On a sprue picker, a carriage is pushed along a beam by its own air cylinder, and this part is the anchor that the cylinder works against. It sits on the beam's flat back over a T-slot with an M6 nut, whose 8 mm wide tenon stands 1.5 mm proud. From the slot's centreline at that face, the 8 mm piston rod runs parallel to the slot, 36 mm up and 23 mm out. An M14 x 1.5 shock absorber runs 13 mm up and 23 mm out. The flat ends 9 mm above the centreline, where the beam's edge is rounded off, and 10 mm below it, where the beam bulges out. The rod pulls or pushes with 157 N and the absorber stops the carriage with about 300 N. The fitter moves the anchor along the slot for each mould. 300 a year.

Both forces run along the slot, so friction under one M6 bolt has to hold them. The rod also tries to turn the block about that bolt, with 157 x 36 mm = 5.7 N m. An 8.2 mm groove, 2 mm deep, fits over the nut's tenon and keeps the block square.

The block is 30 mm long, 39 mm deep and 65 mm high. The rod passes through an 8 mm reamed bore with a 2 mm slit above it, and an M6 screw closes the slit. The absorber screws straight into the full 30 mm of length. Between its thread and the bolt hole 2.7 mm of metal remains.

Both screw heads sit in 11 mm counterbores on the same open side, so one key reaches both. It is milled from 6061, which takes the bores and threads well, then tumbled and left bare.

The model, in CadQuery:

```python
"""Kick block. x runs along the slot from the block's end, y out from the beam and z up.
The beam's back is at y = 80 and the slot's centreline at z = 86."""

import cadquery as cq

CLEAR = {3: 3.4, 4: 4.5, 5: 5.5, 6: 6.6, 8: 9}
LEAD = 0.5  # lead-in chamfer where the rod enters
SLIT = 2
BEAM_MID = 36
BEAM_BACK = 80
T_HALF = 50
T_MOUTH = 8.2
SLOT_Z = BEAM_MID + T_HALF
KICK_Y = 103
KICK_Z = 122
KICK_ROD = 8
BLOCK_X, BLOCK_Y, BLOCK_Z, BLOCK_SEAT, BLOCK_CLAMP = (-122, -92), (BEAM_BACK, 119), (77, 142), 113, 134
TENON_DEPTH = 2
BUFFER_BORE = 14
BLOCK_CHAMFER = 4
BUFFER_Z = 99

(y0, y1), (z0, z1), length = BLOCK_Y, BLOCK_Z, BLOCK_X[1] - BLOCK_X[0]

# side view, with the top ends chamfered
side = (
    cq.Workplane("XZ", origin=(0, y0, 0))
    .polyline([
        (0, z0),
        (length, z0),
        (length, z1 - BLOCK_CHAMFER),
        (length - BLOCK_CHAMFER, z1),
        (BLOCK_CHAMFER, z1),
        (0, z1 - BLOCK_CHAMFER),
    ])
    .close()
    .extrude(-(y1 - y0))
)

end = cq.Workplane("YZ", origin=(length, 0, 0))
front = cq.Workplane("ZX", origin=(length / 2, y1, 0))

result = (
    cq.Workplane("XY")
    .box(length, y1 - y0, z1 - z0, centered=False)
    .translate((0, y0, z0))
    .edges("|X and >Z")
    .fillet(5)
    .intersect(side)
    # tenon slot, rod bore, buffer bore and clamping slit
    .copyWorkplane(end)
    .moveTo(y0, SLOT_Z)
    .rect(2 * TENON_DEPTH, T_MOUTH)
    .cutBlind(-length)
    .pushPoints([(KICK_Y, KICK_Z)])
    .cskHole(KICK_ROD, KICK_ROD + 2 * LEAD, 90)
    .pushPoints([(KICK_Y, BUFFER_Z)])
    .hole(BUFFER_BORE)
    .moveTo(KICK_Y, (KICK_Z + z1) / 2)
    .rect(SLIT, z1 - KICK_Z)
    .cutBlind(-length)
    # mounting screw and clamp screw
    .copyWorkplane(front)
    .pushPoints([(SLOT_Z, 0)])
    .cboreHole(CLEAR[6], 11, y1 - BLOCK_SEAT)
    .pushPoints([(BLOCK_CLAMP, 0)])
    .cboreHole(CLEAR[6], 11, y1 - BLOCK_SEAT, depth=y1 - KICK_Y)
    .pushPoints([(BLOCK_CLAMP, 0)])
    .hole(6)
)
```
